The landing leg of a 27.7 kg spraying drone joins a skid to the body, splayed 20 degrees from vertical. Measure along its axis from the skid's centre line; the body's floor is at 432.1 mm.

The lower fitting seats the leg at 11 mm and has a 3 mm cross bolt at 21 mm, running across the aircraft. The upper fitting seats it 8 mm short of the floor, grips it from there down to 48 mm below the floor and has a 4 mm cross bolt 36 mm below the floor, running fore and aft. Both fittings will be bored to suit your section, up to 20 mm across.

A hard landing puts 204 N upward on each leg. If one foot lands first, that leg may take all 815 N and must not stay bent. Ignore the tank's brace halfway up. Chemical mist, daily hosing. 12,000 a year.

A round tube suits the fittings and the unknown direction of a bad landing. I take 3/4 inch stock, 19.05 x 1.5 mm.

The upper fitting's mouth is 384 mm up the leg, which is 131 mm inboard of the skid. At 204 N the bending there is 27 N m, and with a section modulus of 337 mm³ the stress is 80 MPa. With all 815 N on one leg it is 318 MPa. That is above the yield of 6061-T6, about 275 MPa, and below that of 7075-T6, about 500 MPa, so the harder alloy is worth its price.

The tube is sawn to 413 mm, the distance between the two seats. It has a 3.2 mm cross hole 10 mm from the lower end and a 4.2 mm hole 28 mm from the upper end, at right angles to each other. The upper hole runs fore and aft, so it lies on the neutral axis of the splay bending. Anodising protects it from the chemicals.

CAD program (build123d, mm):

```python
"""Leg. Z runs up its axis from its lower end, which is 11 mm above the skid's centre line; X runs across the aircraft."""

import math
from build123d import *

M4_CLOSE = 4.2
ARM_Z = 466
BODY_FLOOR = -42
LEG_D, LEG_WALL = 19.05, 1.5
LEG_SPLAY = 20
CUSHION_D = 36
SKID_Z = CUSHION_D / 2
LEG_SPAN = (ARM_Z + BODY_FLOOR - SKID_Z) / math.cos(math.radians(LEG_SPLAY))
LEG_FOOT, LEG_HEAD = 11, 8
TEE_SCREW_Z = 21
LEG_BOLT = 36
CUT = Mode.SUBTRACT
UP = (Align.CENTER, Align.CENTER, Align.MIN)


def outline(corners, plane=Plane.XY, radius=0):
    """A sketch through corners (x, y) or (x, y, radius)."""
    if sum(a[0] * b[1] - b[0] * a[1] for a, b in zip(corners, [*corners[1:], corners[0]])) < 0:
        corners = corners[::-1]
    with BuildSketch(plane) as sketch:
        Polygon(*[c[:2] for c in corners], align=None)
        radii = {tuple(c[:2]): c[2] if len(c) > 2 else radius for c in corners}
        for r in sorted(set(radii.values()) - {0}):
            fillet([v for v in sketch.vertices() if any(radii[c] == r and math.dist(c, (v.X, v.Y)) < 1e-6 for c in radii)], r)
    return sketch.sketch


def rod(a, b, d, end_d=None, mode=Mode.ADD):
    """A cylinder or cone from point a to point b."""
    way = Vector(b) - Vector(a)
    with Locations(Plane(origin=a, z_dir=way).location):
        if end_d is None:
            Cylinder(d / 2, way.length, align=UP, mode=mode)
        else:
            Cone(d / 2, end_d / 2, way.length, align=UP, mode=mode)


def turned(profile, mode=Mode.ADD):
    """Revolves (radius, z) about Z."""
    revolve(outline(profile, Plane.XZ), Axis.Z, mode=mode)


LEG_L = LEG_SPAN - LEG_FOOT - LEG_HEAD


def plain_tube(d, wall, length):
    turned([(d / 2 - wall, 0), (d / 2, 0), (d / 2, length), (d / 2 - wall, length)])


bolt = LEG_L + LEG_HEAD - LEG_BOLT
with BuildPart() as leg:
    plain_tube(LEG_D, LEG_WALL, LEG_L)
    rod((0, -LEG_D, bolt), (0, LEG_D, bolt), M4_CLOSE, mode=CUT)
    rod((-LEG_D, 0, TEE_SCREW_Z - LEG_FOOT), (LEG_D, 0, TEE_SCREW_Z - LEG_FOOT), 3.2, mode=CUT)

result = leg.part
```
